Spilt liquid must not pass between a hot pan and the plastic frame screwed on top of it. Design the seal for that joint.

Everything is centred on the pan. Its rim is a flat ring, 164 x 106 mm outside with 8 mm corners, and 156.3 x 98.3 mm inside. The frame's lip faces it, from 154.2 x 96.2 mm inside to 160 x 102 mm outside. Four hard stops on the frame fix the gap between the two at 2.1 mm. They are 6 mm wide, centred at x = ±44, and stand on the pan from y = ±51.2 outward.

Blocks measuring 152 x 95 mm together pass down through the opening. The pan reaches 150 °C; the liquids are water and 70% ethanol. The four small screws cannot pull hard. 2,000 a year.

At 150 °C with little screw force, closed-cell silicone sponge is the choice: soft, and good for 200 °C. It is cut from 3 mm sheet with a steel-rule die. The 2.1 mm gap squeezes it by 30%.

Lip and rim overlap by only 1.8 mm, over a length of about 516 mm. The sponge takes 25 kPa for a quarter of squeeze, so about 30 kPa for 30%. That is 0.030 x 1.8 x 516 = 28 N, or 7 N a screw.

The outline follows the rim, 164 x 106 mm, so the gasket is easy to place by eye. The window is 155 x 97 mm, which sets the edge 0.4 mm behind the frame's lip, out of the blocks' way.

Four notches, 6.4 mm wide, let the stops reach the metal with 0.2 mm to spare. They start at y = ±51, where the lip ends, so the squeezed band runs unbroken behind them.

The part in CadQuery (millimetres):

```python
"""Rim gasket. Seals the bezel's lip to the well's rim"""

import cadquery as cq

WELL_L = 154
WELL_W = 96
RIM_L, RIM_W, RIM_R = WELL_L + 10, WELL_W + 10, 8  # the well's outside at its rim
BEZEL_W = 122
MOUTH_L, MOUTH_W = WELL_L + 1, WELL_W + 1
SCREW_X = 44
GASKET_T = 3
GASKET_NOTCH = 6.4
NOTCH_Y = 51


def stops(width, inner, outer):
    """A patch round each bezel screw."""
    return (
        cq.Workplane("XY")
        .rarray(2 * SCREW_X, inner + outer, 2, 2)
        .rect(width, outer - inner)
    )


mouth = cq.Workplane("XY").rect(MOUTH_L, MOUTH_W).extrude(GASKET_T).edges("|Z").fillet(1)

gasket = (
    cq.Workplane("XY")
    .rect(RIM_L, RIM_W)
    .extrude(GASKET_T)
    .edges("|Z")
    .fillet(RIM_R)
    .cut(mouth)
    .cut(stops(GASKET_NOTCH, NOTCH_Y, BEZEL_W / 2).extrude(GASKET_T))
)

result = gasket
```
